One knob design serves both the speed switch and the timer of a fan, so 200,000 are needed each year.

Datum: the panel's face on the spindle's axis, forward positive. The spindle is 6 mm across with a flat 1.5 mm from its axis. The flatted length runs from −11 to +1 mm. The panel's opening is 24.5 mm across, with a collar 3.8 mm deep behind it, and a fixed floor lies at −11 mm.

Finger and thumb turn the knob, in steps of 45 degrees on one control and through 315 degrees on the other. The user must see where it points. It goes on from the front, once the panel is in place, and must not come off in use or rub on the panel.

Fitting from the front rules out a screw from behind, so the knob is pushed on. Its bore is a little larger than the spindle and has a flat to turn it. Three tapered crush ribs do the gripping: they bite from nothing at the mouth to 0.1 mm at the floor, so the knob starts easily and takes up the scatter of both parts. The pull-off force is still to be tested.

It is an ABS moulding, 22.6 mm across at the skirt, which leaves about 1 mm to the panel. The skirt reaches 6 mm behind the face, so its edge and the gate's scar there are hidden. Two hollows leave a grip bar that narrows toward one end and so serves as the pointer. The bar is cored from behind, because a thick one would sink.

The part in FreeCAD (millimetres):

```python
"""Knob."""

from math import cos, radians, sin, tan
import FreeCAD as App
import Part
from FreeCAD import Vector

RIB = 1.4
DRAFT = 1
RIB_DRAFT = 0.6
PLAY = 0.2
SLOPE, RIB_SLOPE = tan(radians(DRAFT)), tan(radians(RIB_DRAFT))
KNOB_D = 22.5
KNOB_H = 10
KNOB_SKIRT = -6
KNOB_SHANK = -9
KNOB_CORES = (-7, 0.6, 7)
CRUSH_D, CRUSH_ANGLE = 1.2, 35
SPINDLE_D = 6
SPINDLE_FLAT = 1.5
SPINDLE_END = 1


def post(d, root, tip, slope=RIB_SLOPE, at=(0, 0)):
    """A drafted boss or well along z, d across at its tip."""
    length = abs(tip - root)
    direction = Vector(0, 0, 1 if tip > root else -1)
    return Part.makeCone(d / 2 + length * slope, d / 2, length, Vector(*at, root), direction)


def flatted(d, flat, root, tip, slope=RIB_SLOPE):
    """A shaft or bore along z with a flat on its -y side, of those sizes at its tip."""
    flare = abs(tip - root) * slope
    outline = [(-flat - flare, root), (-flat, tip), (-d, tip), (-d, root), (-flat - flare, root)]
    profile = Part.makePolygon([Vector(-d, y, z) for y, z in outline])
    beyond = Part.Face(profile).extrude(Vector(2 * d, 0, 0))
    # The cone's seam is turned to the side that the flat cuts away
    shaft = post(d, root, tip, slope).rotated(Vector(0, 0, 0), Vector(0, 0, 1), -90)
    return shaft.cut(beyond)


def scoops(wall=0):
    """The hollows on both sides of a knob's grip bar, which narrows to its pointer."""
    turn = 2.2
    top = Vector(1.5 - wall / 2, -KNOB_D, KNOB_H + 1)
    start = Vector(2 - wall / 2, -KNOB_D, 6 - wall)
    end = Vector(5 - wall / 2, -KNOB_D, 2.6 - wall)

    # The arc leaves the bar's side tangentially; its middle lies halfway between tangent and chord
    tangent = (start - top).normalize()
    half = (end - start).Length / 2
    chord = (end - start).normalize()
    middle = start + (tangent + chord) * (half / (1 + tangent.dot(chord)))
    arc = Part.Arc(start, middle, end).toShape()
    lines = Part.makePolygon([
        end,
        Vector(KNOB_D, -KNOB_D, 0.2 - wall),
        Vector(KNOB_D, -KNOB_D, KNOB_H + 1),
        top,
        start,
    ])
    right = Part.Face(Part.Wire([arc, *lines.Edges])).extrude(Vector(0, 2 * KNOB_D, 0))
    left = right.mirror(Vector(0, 0, 0), Vector(1, 0, 0))
    right = right.rotated(Vector(0, 0, 0), Vector(0, 0, 1), turn)
    left = left.rotated(Vector(0, 0, 0), Vector(0, 0, 1), -turn)
    return right.fuse(left)


room = post(KNOB_D - 3.6, KNOB_SKIRT, SPINDLE_END + 1, slope=SLOPE).cut(scoops(1.6))
knob = post(KNOB_D - 0.5, KNOB_SKIRT, KNOB_H, slope=SLOPE)
rim = max(knob.Edges, key=lambda edge: edge.CenterOfMass.z)
knob = (
    knob.makeFillet(3, [rim])
    .cut(scoops())
    .cut(room)
    .fuse(post(SPINDLE_D + 3.4, SPINDLE_END + 1, KNOB_SHANK))
    .removeSplitter()
)

# The bore turns the spindle by its flat, and three tapered crush ribs grip it; blades core out the bar
knob = knob.cut(flatted(SPINDLE_D + PLAY / 2, SPINDLE_FLAT + PLAY / 4, KNOB_SHANK, SPINDLE_END))
crush_r = (SPINDLE_D + CRUSH_D) / 2
on_round = [
    (crush_r * cos(radians(angle)), crush_r * sin(radians(angle)))
    for angle in (CRUSH_ANGLE, 180 - CRUSH_ANGLE)
]
for point in (*on_round, (0, -SPINDLE_FLAT - CRUSH_D / 2)):
    # The rib's seam is turned to -y, where it is buried in the shank
    rib = post(CRUSH_D, SPINDLE_END, KNOB_SHANK, at=point).rotated(Vector(*point, 0), Vector(0, 0, 1), 90)
    knob = knob.fuse(rib).removeSplitter()

x, y = RIB / 2, 3.6 / 2
inset = (KNOB_H - 3 - SPINDLE_END) * SLOPE
# A wedge narrows along y, so it is turned upright
blade = Part.makeWedge(
    -x, SPINDLE_END, -y, -y + inset, -x + inset,
    x, KNOB_H - 3, y, y - inset, x - inset,
).rotated(Vector(0, 0, 0), Vector(1, 0, 0), 90)
knob = knob.cut([blade.translated(Vector(0, core, 0)) for core in KNOB_CORES])

result = knob.removeSplitter()
Part.show(result)
```
